A three-wire ribbon, each wire 1.1 mm thick and side by side, leaves a small waterproof housing through its 0.9 mm end wall. Seal that exit and keep a 10 N tug on the lead away from the solder joints inside. The notch is 4.2 mm wide and 2 mm high, centred on the ribbon; its top corners are rounded 0.5 mm, and a cap closes it from below after the lead has been slid in. Inside the wall there is room 5.9 mm wide and 2 mm deep, reaching 2 mm above the ribbon's middle. Expect spray and short dunkings. Yearly need: 100,000.

A loose grommet would leave a leak path along each wire and could slide on the lead. This one is moulded onto the ribbon in TPU, with the ribbon lying in the mould's parting, so it fills the grooves between the wires and grips them.

The neck is 4.4 x 2.2 mm in a 4.2 x 2 mm notch, so the closing cap squeezes it by 0.1 mm a side. Flanges 1 mm thick stand on both faces of the wall and overlap it by 0.8 mm at the sides. The inner one also laps the wall above the notch, and the outer one laps the cap below. Neither blocks the slide into place.

In a tug the inner flange bears on roughly 8.5 mm² of wall: 10 / 8.5 = 1.2 MPa, which soft TPU can carry. The bond to the wires has to be tested.

The part in CadQuery (millimetres):

```python
"""Grommet. Moulded onto the ribbon, which it seals and anchors; square flanges take the end wall, whose face is x = 0"""

import math

import cadquery as cq

WALL = 0.9
WIRE_D, RIBBON_WEB = 1.1, 0.5
NOTCH_W = 4.2
NOTCH_H = 2
NOTCH_R = 0.5
GROMMET_LIP, GROMMET_FLANGE_T, NECK_SQUEEZE = 0.8, 1, 0.1


def ribbon_section():
    """Three wires and the webs between them."""
    r, h = WIRE_D / 2, RIBBON_WEB / 2
    dx = math.sqrt(r**2 - h**2)  # from a wire's centre to where the web meets it
    return (
        cq.Workplane("YZ")
        .moveTo(dx - WIRE_D, h)
        .lineTo(-dx, h)
        .threePointArc((0, r), (dx, h))
        .lineTo(WIRE_D - dx, h)
        .threePointArc((WIRE_D + r, 0), (WIRE_D - dx, -h))
        .lineTo(dx, -h)
        .threePointArc((0, -r), (-dx, -h))
        .lineTo(dx - WIRE_D, -h)
        .threePointArc((-WIRE_D - r, 0), (dx - WIRE_D, h))
        .close()
    )


ribbon, neck_h = ribbon_section(), NOTCH_H + 2 * NECK_SQUEEZE
grommet = (
    cq.Workplane("YZ")
    .rect(NOTCH_W + 2 * NECK_SQUEEZE, neck_h)
    .extrude(-WALL)
    .edges("|X")
    .fillet(NOTCH_R / 2)
)
# the outer flange also laps the cap below, and the inner one the wall above
for start, way in ((0, 1), (-WALL, -1)):
    flange = (
        cq.Workplane("YZ", origin=(start, 0, 0))
        .center(0, -way * GROMMET_LIP / 2)
        .rect(NOTCH_W + 2 * GROMMET_LIP, neck_h + GROMMET_LIP)
        .extrude(way * GROMMET_FLANGE_T)
        .edges("|X")
        .fillet(NOTCH_R)
    )
    grommet = grommet.union(flange)

result = grommet.cut(ribbon.extrude(WALL + GROMMET_FLANGE_T, both=True))
```
